Between a robot's two cabins, one part ties the side frames together, supports the upper cabin and carries the door drives below; x counts ahead of the axle, y to the left, z up from the floor. The frames' inner faces are at y = ±165, with 4.5 mm holes at x = -130, -10 and 93, z = 550; the cabin's underside is at z = 567, rests on two strips of foam, squeezed to 4 mm, and brings 100 N of goods; the strips are 24 mm wide and run from y = -130 to 130 at x = -105 and 70. Two motor brackets hang by M4 screws at (2, -70), (36, -70), (104, 70) and (138, 70), a circuit board by M3 pillars on 80 x 120 mm about (-105, 30), and a camera by M3 pillars at (-20, ±20); switch leads come down inside the left frame at x = 57.5 and 137.5, and the room runs from x = -165 to 175.

A flat floor with a few folded tabs does all of this, so it is laser-cut and bent from 2 mm DC01 and zinc plated. No tool is needed beyond the press brake's own.

The top face lies at z = 563, which leaves the foam its 4 mm. As a strip 330 mm wide over a 330 mm span, the sheet bends under 100 N, spread along the foam's middle 260 mm, with 5.0 N m: 23 MPa and about 1.2 mm of sag, which the foam takes up.

Each side has two tabs folded down, 160 and 20 mm long, whose outer faces meet the frames at y = ±165. They carry 5.4 mm holes for pressed-in M4 nuts, so the frame screws go in from outside. Two notches in the left edge, clear of the tabs, let the switch leads down.

The brackets' screws drop through 4.5 mm holes from above. Board and camera pillars screw into pressed-in M3 nuts in 4.2 mm holes.

CAD program (OpenSCAD, mm):

```openscad
// Shelf. Its underside is z = 0, which lies 561 above the floor; x and y are the robot's.

$fn = 96;

FACE_X = 175;  // back of the door surround
RAIL_X = [76, 156];  // upper door, lower door
BELT_BACK = 46;  // behind the rail
SWITCH_BACK = 18.5;
MOTOR_Y = 83;
MOTOR_MID = -11;
HANGER_HOLES = 34;
HANGER_REACH = 13;
SHEET = 2;
FRAME_Y = 165;
FRAME_BACK = -165;
Z_SHELF = 561;
SHELF_SCREWS = [-130, -10, 93];
SHELF_SCREW_Z = Z_SHELF - 11;
CAMERA_X = -20;
CAMERA_HOLES = 40;
DOOR_BOARD_AT = [-105, 30];
DOOR_BOARD = [90, 130];
BOARD_EDGE = 5;
CLEAR_M4 = 4.5;  // clearance hole, ISO 273
CLINCH_M3 = 4.2;  // holes for self-clinching nuts
CLINCH_M4 = 5.4;
SIDES = [1, -1];
UPPER = 0;
LOWER = 1;
DOORS = [UPPER, LOWER];

flat = FRAME_Y - 2 * SHEET;
tabs = [[-150, 10], [83, 103]];
eps = 0.01;

function corners(size, at = [0, 0]) =
    [for (a = SIDES, b = SIDES) [at.x + a * size.x / 2, at.y + b * size.y / 2]];

function board_holes(size, at = [0, 0]) =
    corners([for (v = size) v - 2 * BOARD_EDGE], at);

function shaft_x(door) = RAIL_X[door] - BELT_BACK;

// The upper door's motor lies toward the rear, the lower door's in the nose.
function motor_side(door) = door == UPPER ? -1 : 1;

function hanger_screws() = [
    for (door = DOORS, s = SIDES)
        [shaft_x(door) - motor_side(door) * (MOTOR_MID + s * HANGER_HOLES / 2),
         motor_side(door) * (MOTOR_Y - HANGER_REACH)]
];

module patch(x0, x1, y0, y1, radius = 0) {
    translate([x0 + radius, y0 + radius])
        offset(r = radius)
            square([x1 - x0 - 2 * radius, y1 - y0 - 2 * radius]);
}

module holes(d, points) {
    for (p = points)
        translate(p) circle(d = d);
}

// A flange bent down from the middle of an edge, toward +y; the inside radius is t.
module flange(width, length, t, d, points) {
    step = 360 / $fn;
    difference() {
        rotate([90, 0, 90])
            linear_extrude(width, center = true)
                polygon(concat(
                    [[-eps, 0], [-eps, t]],
                    [for (a = [90:-step:0]) [2 * t * cos(a), 2 * t * sin(a) - t]],
                    [[2 * t, -t - length], [t, -t - length]],
                    [for (a = [0:step:90]) [t * cos(a), t * sin(a) - t]]
                ));
        for (p = points)
            translate([p.x, t - eps, -t - p.y])
                rotate([-90, 0, 0])
                    cylinder(d = d, h = t + 2 * eps);
    }
}

module sheet() {
    linear_extrude(SHEET)
        difference() {
            union() {
                patch(FRAME_BACK + 5, FACE_X - 5, 4 - flat, flat - 4, 4);
                for (tab = tabs)
                    patch(tab[0], tab[1], -flat, flat);
            }
            for (door = DOORS)  // the end switches' leads come down through these
                patch(RAIL_X[door] - SWITCH_BACK - 18, RAIL_X[door] - SWITCH_BACK + 12,
                      flat - 28, FRAME_Y, 4);
            holes(CLEAR_M4, hanger_screws());
            holes(CLINCH_M3, concat(
                board_holes(DOOR_BOARD, DOOR_BOARD_AT),
                [for (s = SIDES) [CAMERA_X, s * CAMERA_HOLES / 2]]
            ));
        }
}

union() {
    sheet();
    for (s = SIDES, tab = tabs) {
        xm = (tab[0] + tab[1]) / 2;
        nuts = [for (x = SHELF_SCREWS) if (tab[0] < x && x < tab[1])
            [s * (x - xm), Z_SHELF - SHEET - SHELF_SCREW_Z]];
        translate([xm, s * flat, 0])
            rotate([0, 0, s * 90 - 90])
                flange(tab[1] - tab[0], 16, SHEET, CLINCH_M4, nuts);
    }
}
```
